A toy quadcopter's propeller and gear turn on this part, at up to 7,500 rpm. Heights are measured from the lower face of the lower bearing.

- Two ball bearings, 2 mm bore and 2.5 mm wide, lie at 0 to 2.5 and 9.5 to 12. Their outer rings are already pressed into a housing; no axial press force may pass through the balls.
- Inner rings are 2.9 mm across, and the fixed outer rings begin at 4.1 mm.
- A plastic gear is pressed on from above. Its bore is 1.82 mm, starts at 12.1 and ends at a shoulder at 20. The bore's mouth is 2.02 mm wide and narrows to 1.82 mm at 12.6.
- The propeller pulls upward with 0.83 N, which must reach the lower bearing.
- Below the bearing there is 2 mm of room inside a 5 mm bore.
- Dry outdoor air with dust.
- 400,000 pieces a year.

Lift has to come down to the lower bearing, so the shaft needs a shoulder underneath. A head 3.2 mm across and 0.8 mm high does this: it covers the 2.9 mm inner ring and stays clear of the outer one. Cold heading forms it from wire without cutting, which suits 400,000 a year.

The shaft must slide through both bearings, so I grind it to 1.99 mm for their 2 mm bores. The top 7.7 mm is knurled to grip the gear. Its crests measure 1.9 mm: small enough to pass the bearings, and 0.08 mm over the gear's bore. The length of 20 mm lets the tip bottom in that bore, which fixes the gear's height without measuring.

The ground length ends at 12, level with the upper bearing, and the cone lies in the bore's wider mouth. With a knurled end of only 7 mm, the ground length would run up to 12.7 and enter the gear's bore 0.17 mm oversize, twice the knurl's 0.08 mm, which can split the gear's hub or hold it off its shoulder.

Stainless steel 420 can be hardened after heading and resists damp. The ends have small chamfers, and a short cone leads from the knurl to the ground length.

CAD program (OpenSCAD, mm):

```openscad
// Rotor shaft.

$fn = 96;

SHAFT = 2;
SHAFT_L = 20;
SHAFT_HEAD = [3.2, 0.8];  // diameter, height
KNURL = 1.9;  // the knurl's crests stay under 2, to pass the bearings
KNURL_L = 7.7;  // its length keeps the ground part out of the gear's bore
SHAFT_SLIP = 0.01;

// From the head, which takes the lift, to the knurled end. z = 0 is the head's upper face, which meets the lower face of the lower bearing.
module shaft_profile() {
    head = SHAFT_HEAD[0];
    high = SHAFT_HEAD[1];
    r = (SHAFT - SHAFT_SLIP) / 2;
    neck = SHAFT_L - KNURL_L;

    polygon([
        [0, -high],
        [head / 2 - 0.2, -high],
        [head / 2, 0.2 - high],
        [head / 2, 0],
        [r, 0],
        [r, neck - 0.3],
        [KNURL / 2, neck],
        [KNURL / 2, SHAFT_L - 0.4],
        [KNURL / 2 - 0.2, SHAFT_L],
        [0, SHAFT_L]
    ]);
}

module shaft() {
    rotate_extrude() shaft_profile();
}

shaft();
```
